- Nose and front flanks of a robotic mower's floating hood. It meets obstacles first and keeps feet from the blades. In mm: x ahead of the drive axle, z above the lawn.
- Load: 330 N at its peak on the nose, from 15.7 kg at 0.5 m/s stopped over 12 mm by the hood's rubber posts, which push back harder the further they lean.
- Trim panel behind: two lugs with 5.5 holes at y ±30, z 160, front faces at x 465. Its visible seam turns at two rounded corners on each side, which drawn sharp lie at x 338, y ±232 and x 471, y ±141, and crosses the nose near x 483.
- Hood frame: screw bosses for 5 mm screws at x 188, y ±236, facing down at z 59. Its wheel arches end near x 156.
- Dock tongue: 88 wide, 25 thick, centred at z 125, passing back to x 412.
- Whole hood at most 600 wide.
- Sun, frost, kerbs. 50,000 a year.

This piece is hit daily, so it is PP, coloured through: it gives and springs back, and scratches hardly show. It must be an impact copolymer with UV stabiliser, as plain PP turns brittle near 0 °C and in the sun. It is a 3 mm shell with its outer edges along ledge and skirt rounded to 5 mm.

Across the nose it forms an upper and a lower bar with a hollow between them. In the hollow's back a mouth of 110 × 48 mm lets the dock's tongue through, with 11 mm to spare on each side. The hollow's front rim is rounded to 2 mm, as a sharp one would lie just where the nose meets shins and kerbs.

The skirt hangs to 56 mm above the lawn at the wheels and 60 mm at the nose. A flange turns inward along its foot. It stiffens the free edge, and passes under the frame's bosses, where one screw on each side comes up from below.

The mould opens forward. Ledge and skirt therefore close in toward the nose by 0.8° each, so both release along the long flanks. Only the two holes in the flange need pins from below.

At the nose, two bosses inside the upper bar meet the trim panel's lugs at x 465, and their screws enter from behind, out of sight. The bosses' 4 mm holes end at x 487, which leaves the nose's 3 mm wall whole; run on to x 490, they would leave only 0.8 mm of it. The screws reach only to x 477.

The part in build123d (millimetres):

```python
"""Bumper."""

import math
from build123d import *

rect = lambda x0, x1, y0, y1, r=0: [(x0, y0, r), (x1, y0, r), (x1, y1, r), (x0, y1, r)]
WALL = 3.0
DRAFT = math.tan(math.radians(1.5))
RIB_DRAFT = math.tan(math.radians(0.7))
SEAM = 0.4  # gap between panels of the hood
PILOT, CLEAR = 0.8, 1.1  # holes for screws in plastic, as shares of the screw
BUMPER_PLAN = [(100, 263.5), (262, 260, 400), (338, 244, 160), (477, 147, 60), (494, 0, 700)]  # at LEDGE_Z
BUMPER_X, BUMPER_ROUND, SCOOP_ROUND = 156, 5, 2
LEDGE_Z, BAR_Z, RAMP = 128, 174, (224, 163)  # the ledge climbs a ramp between two y to the upper bar
SKIRT_Z, SKIRT_LEAN, SKIRT_FLANGE = 58, 0.07, 36
FALL, FALL_X = 0.014, 330  # ledge and skirt close in toward the nose, about that x
LEDGE_PLAN = [(100, 249), (290, 237, 200), (338, 232, 120), (471, 141, 52), (487, 0, 700)]  # seam to the trim panel; it leans along the flank
SKIRT_PLAN = [(100, 270), (262, 256, 400), *BUMPER_PLAN[2:]]  # the flange under the skirt ends SKIRT_FLANGE inside this
PILLAR_PLAN = [(330, 190), (467, 104, 34), (472, 0, 700)]
SCOOP = [(370, 102), (468, 88, 40), (520, 66), (520, 150), (370, 145)]  # between the two bars, (x, z)
GUSSET = [(88, 410), (160, 500)]  # its foot and its top: z, x
GUSSET_Y, GUSSET_SWEEP = 122, 0.32
MOUTH = rect(-55, 55, 94, 142, 4)
ARCH_LIP = [(156, 30), (142, 262, 147), (-145, 262, 147), (-165, 30)]
ARCH_ROOT = [(190, 30), (176, 261, 178), (-174, 261, 172), (-194, 30)]
ARCH_Y = (197, 262)
SKIRT_SCREW = (188, 236)
NOSE_SCREW, NOSE_LUG_X = (30, 160), (461, 465)  # (y, z)
SIDE = Plane.XZ  # outlines in (x, z), heights along -y
FRONT = Plane.YZ  # outlines in (y, z), heights along x


def both(half):
    """An outline from its left half."""
    return half + [(c[0], -c[1], *c[2:]) for c in half[::-1] if c[1]]


def across(half):
    """An outline in (y, z) from its left half."""
    return half + [(-c[0], *c[1:]) for c in half[::-1] if c[0]]


def sides(*points):
    """Each point and its mirror image."""
    return [(x, s * y) for x, y in points for s in (1, -1)]


def outline(corners, z=0.0, inset=0.0):
    """A closed wire at height z round corners (x, y, radius), drawn in by inset."""
    points = [Vector(c[0], c[1], z) for c in corners]
    hand = math.copysign(1, sum(a.cross(b).Z for a, b in zip(points, points[1:] + points[:1])))
    turns = []
    for k, (point, corner) in enumerate(zip(points, corners)):
        a, b = (point - points[k - 1]).normalized(), (points[(k + 1) % len(points)] - point).normalized()
        point += Vector(-a.Y - b.Y, a.X + b.X) * (hand * inset / (1 + a.dot(b)))
        angle = math.atan2(a.cross(b).Z, a.dot(b))
        r = max(corner[2] - inset * math.copysign(1, angle * hand), 0.4) if len(corner) > 2 and corner[2] else 0
        back = r * abs(math.tan(angle / 2))
        turns.append((point - a * back, point + (b - a).normalized() * (r / math.cos(angle / 2) - r), point + b * back) if r else (point,))
    edges = []
    for turn, following in zip(turns, turns[1:] + turns[:1]):
        if len(turn) == 3:
            edges.append(Edge.make_three_point_arc(*turn))
        edges.append(Edge.make_line(turn[-1], following[0]))
    return Wire(edges)


def tiers(corners, *levels, on=Plane.XY):
    """A body on one outline, through levels (height, inset)."""
    return Solid.make_loft([on * outline(corners, z, inset) for z, inset in levels], ruled=True)


def prism(corners, z0, z1, draft=0.0, inset=0.0, on=Plane.XY):
    """A body on one outline that narrows by draft from z0 toward z1."""
    if not draft:
        return Solid.extrude(on * Face(outline(corners, z0, inset)), on.z_dir * (z1 - z0))
    return tiers(corners, (z0, inset), (z1, inset + draft * abs(z1 - z0)), on=on)


def between(first, z0, second, z1, inset=0.0, on=Plane.XY):
    """A body from one outline to another."""
    return Solid.make_loft([on * outline(first, z0, inset), on * outline(second, z1, inset)], ruled=True)


def turned(profile, x=0, y=0, on=Plane.XY):
    """A round body from its half section (r, z, corner radius), upright at x, y."""
    return on * (Pos(x, y) * Solid.revolve(Plane.XZ * Face(outline(profile)), 360, Axis.Z))


def peg(d, z0, z1, x=0, y=0, draft=0.0, on=Plane.XY):
    """A cylinder, or a cone that narrows by draft from z0 toward z1."""
    return turned([(0, z0), (d / 2, z0), (d / 2 - draft * abs(z1 - z0), z1), (0, z1)], x, y, on)


def slab(x0, x1, y0, y1, z0, z1):
    return Solid.make_box(abs(x1 - x0), abs(y1 - y0), abs(z1 - z0), Plane((min(x0, x1), min(y0, y1), min(z0, z1))))


def pair(shape):
    """A feature and its mirror image."""
    return [shape, shape.mirror(Plane.XZ)]


def cut(*tools):
    add(list(tools), mode=Mode.SUBTRACT)


def common(first, *others):
    for other in others:
        first = (first & other).solids()[0]
    return first


def holes(points, d, z0, z1, on=Plane.XY):
    cut(*(peg(d, z0, z1, x, y, on=on) for x, y in points))


def arch_body(depth=0.0):
    return between(ARCH_ROOT, -ARCH_Y[0], ARCH_LIP, -ARCH_Y[1], depth, SIDE)


def deck_body(depth=0.0):
    """All that lies between the skirt's lower edge and the ledge."""
    def section(x):
        fall = (x - FALL_X) * FALL
        return across([(290, SKIRT_Z + fall), (290, LEDGE_Z - fall), (RAMP[0], LEDGE_Z - fall, 25), (RAMP[1], BAR_Z - fall, 12)])
    return between(section(100), 100, section(530), 530, depth, FRONT)


def hull_body(depth=0.0):
    return tiers(both(BUMPER_PLAN), (40, depth + (LEDGE_Z - 40) * SKIRT_LEAN), (190, depth - (190 - LEDGE_Z) * SKIRT_LEAN))


def scoop(depth=0.0):
    """The hollow between the two bars, outside the pillars and their gussets."""
    def gusset(z, x):
        y = GUSSET_Y + (x - 300) * 2 * DRAFT
        return outline([(300, GUSSET_Y), (x, y), (x - (280 - y) * GUSSET_SWEEP, 280), (300, 280)], z, depth * 1.2)
    gussets = pair(Solid.make_loft([gusset(*level) for level in GUSSET], ruled=True))
    return prism(SCOOP, -280, 280, inset=-depth, on=SIDE).cut(prism(both(PILLAR_PLAN), 50, 170, inset=depth), *gussets)


side_holes = True

with BuildPart() as bumper:
    add(common(hull_body(), deck_body()))
    fillet([e for e in bumper.edges() if e.center().X > 110 and e.bounding_box().size.Z < 60 and hull_body().shell().distance_to(e @ 0.5) < 0.01],
           BUMPER_ROUND)
    cut(scoop())
    shells = hull_body().shell(), scoop().shell()  # the hollow's front rim lies on both
    fillet([e for e in bumper.edges() if all(shell.distance_to(e @ 0.5) < 0.01 for shell in shells)], SCOOP_ROUND)
    room = common(hull_body(WALL), deck_body(WALL))
    room = room.fillet(BUMPER_ROUND - WALL,
                       [e for e in room.edges() if e.center().X > 110 and e.bounding_box().size.Z < 60 and hull_body(WALL).shell().distance_to(e @ 0.5) < 0.01])
    cut(room - scoop(WALL))
    cut(slab(0, BUMPER_X, -300, 300, 0, 200), *pair(arch_body(-SEAM)))
    cut(prism(both(LEDGE_PLAN), 110, 200) - deck_body(WALL + 0.5))
    cut(prism(both(SKIRT_PLAN), 40, 70, inset=SKIRT_FLANGE))
    cut(prism(MOUTH, 480, 460, DRAFT, on=FRONT))
    for y in (NOSE_SCREW[0], -NOSE_SCREW[0]):
        add(common(peg(10.5, NOSE_LUG_X[1], 500, y, NOSE_SCREW[1], -RIB_DRAFT, FRONT), hull_body(WALL / 2)))
        holes([(y, NOSE_SCREW[1])], 5 * PILOT, NOSE_LUG_X[0], 487, FRONT)  # ends short of the nose's wall
    if side_holes:
        holes(sides(SKIRT_SCREW), 5 * CLEAR, 40, 70)

result = bumper.part
```
